The moving frame of a three-pole contactor joins the magnet's armature to the contacts. The datum is the armature's back; heights go up from it, x from the middle pole.

- Armature: 24 wide, with a 2 mm cross pin, 30 long, at height −4.
- A fixed deck has its underside at 5 and stops the upward stroke. Its three slots, 13.7 × 4.3, are at x = 0 and ±18.
- In each slot's line a contact bridge sits at 19.5: 9 wide, 2 thick, with a 3.3 mm hole. An 11 mm long spring presses it down.
- An auxiliary bridge sits at x = 21.5, height −17.2: 4.8 wide, 1 thick, hole 2.3, spring 10.5 long.
- A magnet's keeper rests on the middle at 44, held by a 3.8 mm foot below a 2.4 mm neck. It pulls with up to 25 N.
- Stroke 7, with repeated blows; V0; 1,200 a year.

Everything it carries lies in one plane, so I make a flat comb 4 mm thick and mould it lying down. Its windows then open straight with the mould, and only the armature pin's bore needs a side pin. Glass-filled PBT V0 is stiff and stands the heat.

Three posts, 13.4 mm wide, run in the deck's slots with 0.15 mm a side. A crossbar 5 mm high joins them; its top meets the deck and ends the stroke.

Each post has a 9.3 × 13 mm window. The bridge lies on its floor over a 3 mm peg, and a second peg holds the spring's far end. Beside the window two strips of 2.05 × 4 mm remain. The keeper's 25 N puts 25 / 16.4 = 1.5 MPa on them.

An arm at one end reaches down to the auxiliary bridge. Two eyes straddle the armature, and a T-slot in the middle post takes the keeper.

The part in OpenSCAD (millimetres):

```openscad
// Contact carrier, lying flat: y is the height, z the thickness.
// The armature's back, from which the brief's heights go up, is at y = ARMATURE_Z = 63.5.

$fn = 96;

WALL = 2.5;
CHAMBER_PITCH = 18;
CHAMBER_XS = [for (k = [-1, 0, 1]) k * CHAMBER_PITCH];
STROKE = 7;
MAIN_GAP = 5.5;
CORE_YOKE = 8;
CORE_H = 20;
ARMATURE_H = 32;
PAD_SEAT = 2;
BOBBIN_H = 21;
BOBBIN_T = 2;
CARRIER_T = 4;
CROSSBAR_END = 25.4;
CROSSBAR_H = 5;
POST_W = 13.4;
AUX_ARM_W = 8;
GUIDE_PLAY = 0.3;
ARMATURE_PIN = [2, 30];  // diameter and length
PIN_GRIP = 0.05;
BRIDGE_W = 9;
BRIDGE_T = 2;
PEG_D = 3;
TIP_T = 1.25;
FIXED_T = 4;
PILOT_W = 4.8;
PILOT_T = 1;
PILOT_DROP = 4.5;
PILOT_PEG = 2;
POT_PROUD = 1.5;
KEEPER_T = 2;  // the head's thickness
KEEPER_NECK = [2.4, 2.5];  // diameter and length
KEEPER_FOOT = [3.8, 1.5];
SPADE_T = 0.8;
SPADE_X = 21.5;
CONTACT_SPRING_FITTED = 11;
PILOT_SPRING_FITTED = 10.5;
SLIDER_SPRING_FITTED = 12;
CORE_Z = WALL + PAD_SEAT;
RIM_Z = CORE_Z + CORE_YOKE + BOBBIN_H;
SKIRT_Z = RIM_Z + BOBBIN_T;
ARMATURE_Z = CORE_Z + CORE_H + STROKE + ARMATURE_H;
DECK_Z = ARMATURE_Z + CROSSBAR_H + WALL;
BRIDGE_Z = DECK_Z + FIXED_T + 2 * TIP_T + MAIN_GAP;
AUX_SEAT = SKIRT_Z + SPADE_T + MAIN_GAP + PILOT_DROP;
SPRING_SEAT = BRIDGE_Z + BRIDGE_T + CONTACT_SPRING_FITTED;
CHUTE_Z = SPRING_SEAT + 0.5;
HOOD_Z = CHUTE_Z + WALL;
SLIDER_Z = HOOD_Z + SLIDER_SPRING_FITTED;
POT_Z = SLIDER_Z - POT_PROUD;
POST_TOP = POT_Z - KEEPER_T;

BRIDGE_WINDOW_H = SPRING_SEAT - BRIDGE_Z;
PILOT_WINDOW_H = PILOT_T + PILOT_SPRING_FITTED;
CROSSBAR_CHAMFER = 1;
LUG_W = 2.9;
LUG_T = 6;
pin = ARMATURE_Z - CORE_YOKE / 2;
neck = POST_TOP - KEEPER_NECK[1];
eps = 0.01;

// A rectangle between two y, centred on x.
module block(width, y0, y1, x = 0) {
    translate([x - width / 2, y0]) square([width, y1 - y0]);
}

module crossbar() {
    top = ARMATURE_Z + CROSSBAR_H;
    polygon([
        [-CHAMBER_PITCH, ARMATURE_Z],
        [CROSSBAR_END, ARMATURE_Z],
        [CROSSBAR_END, top - CROSSBAR_CHAMFER],
        [CROSSBAR_END - CROSSBAR_CHAMFER, top],
        [-CHAMBER_PITCH, top]
    ]);
}

module lugs() {
    for (side = [-1, 1])
        block(LUG_W, pin - CORE_YOKE / 2, pin + CORE_YOKE / 2,
              side * (ARMATURE_PIN[1] - LUG_W) / 2);
}

// The keeper's T-slot
module keeper_slot() {
    block(KEEPER_NECK[0] + 0.1, neck, POST_TOP + eps);
    block(KEEPER_FOOT[0] + 0.2, neck - KEEPER_FOOT[1] - 0.1, neck + 0.1);
}

module profile() {
    difference() {
        union() {
            crossbar();
            for (x = CHAMBER_XS) block(POST_W, ARMATURE_Z, POST_TOP, x);
            block(AUX_ARM_W, AUX_SEAT - WALL, ARMATURE_Z, CROSSBAR_END - AUX_ARM_W / 2);
            lugs();
        }
        keeper_slot();
        for (x = CHAMBER_XS)
            block(BRIDGE_W + GUIDE_PLAY, BRIDGE_Z, SPRING_SEAT, x);
        block(PILOT_W + GUIDE_PLAY, AUX_SEAT, AUX_SEAT + PILOT_WINDOW_H, SPADE_X);
    }
}

// Each bridge lies on the floor of its window over a peg; a second peg holds the far end of its spring.
module window_pegs(height, peg, pegs_h) {
    rotate([-90, 0, 0]) {
        translate([0, 0, -eps]) cylinder(d = peg, h = pegs_h[0] + eps);
        translate([0, 0, height - pegs_h[1]]) cylinder(d = peg, h = pegs_h[1] + eps);
    }
}

difference() {
    union() {
        linear_extrude(CARRIER_T, center = true) profile();
        linear_extrude(LUG_T, center = true) lugs();

        for (x = CHAMBER_XS)
            translate([x, BRIDGE_Z, 0]) window_pegs(BRIDGE_WINDOW_H, PEG_D, [4.5, 2]);
        translate([SPADE_X, AUX_SEAT, 0]) window_pegs(PILOT_WINDOW_H, PILOT_PEG, [4.5, 1]);
    }

    // The armature pin's holes through the lugs
    translate([0, pin, 0]) rotate([0, 90, 0])
        cylinder(d = ARMATURE_PIN[0] - PIN_GRIP, h = ARMATURE_PIN[1] + 2 * eps, center = true);
}
```
